- At the end of a chain conveyor, a sliding side plate carries the idler shaft. This part gives that plate something to be clamped to, beyond the end of the conveyor's rail.
- Datum: the rail's end, at the height of the idler's axis.
- The rail is a steel channel, 50.8 mm deep and 4.76 mm thick. Its back faces outward, and its top is 60.5 mm above the datum.
- The sliding plate is 12.7 mm thick and lies flat against the channel's back. Two M12 x 30 bolts with 2.5 mm washers hold it, 30 mm beyond the datum and 28 mm above and below it.
- Chain runs over and under the part, 68 mm from the datum's height.
- The sprocket's hood, of 3 mm sheet, lies on the rail's top and reaches over the whole part, with a 28 mm slot under the chain. It slides with the plate.
- The sprocket comes within 102 mm of the rail's end.
- Chain load is up to 3.3 kN, lengthwise. Twelve a year.

The channel is too thin to thread for M12, and it ends before the bolts. A solid block butt-welded to its end solves both.

I saw it from S235 flat bar, 120.65 by 50.8 mm. The 50.8 mm is the channel's depth, so the outer face can be dressed flush with the back and the plate slides over the joint. The 120.65 mm stands upright. It leaves 7.7 mm to the chain above and below, and puts the block's top level with the channel's top flange, so the weld can take in both back and flange. The weld on top is dressed flush as well, because the hood slides over it.

At 60 mm long the bolts sit in the middle and the sprocket stays well clear.

Washer and plate use 15.2 mm of each bolt, leaving 14.8 mm in the block. The threads are blind and 18 mm deep. At 25 kN of preload each and 0.15 friction, two bolts hold 7.5 kN against the chain's 3.3 kN.

CAD program (FreeCAD, mm):

```python
"""Take-up block."""

import FreeCAD as App
import Part
from FreeCAD import Vector

NY = Vector(0, -1, 0)
SIDES = (-1, 1)
PITCHES = {5: 0.8, 6: 1, 8: 1.25, 10: 1.5, 12: 1.75, 16: 2, 20: 2.5}  # ISO 261 coarse threads
CHANNEL_H = 50.8  # the rails open inward, and the chains return inside them
TAKE_UP_LENGTH = 60
TAKE_UP_BOLTS = 56
TAKE_UP_BLOCK = (TAKE_UP_LENGTH, CHANNEL_H, 120.65)
HOLES = [(Vector(TAKE_UP_LENGTH / 2, CHANNEL_H / 2, s * TAKE_UP_BOLTS / 2), NY, 12, 18) for s in SIDES]


def drill(part, holes):
    """Cuts holes in the part being built. A blind thread has its core drilled three pitches deeper."""
    for at, along, d, depth in holes:
        start = at - along
        thread = Part.makeCylinder(d / 2, depth + 1, start, along)
        core = Part.makeCylinder((d - PITCHES[d]) / 2, depth + 1 + 3 * PITCHES[d], start, along)
        part = part.cut(thread).cut(core)
    return part


length, width, height = TAKE_UP_BLOCK
part = Part.makeBox(length, width, height, Vector(0, -width / 2, -height / 2))
part = drill(part, HOLES)

result = part.removeSplitter()
Part.show(result)
```
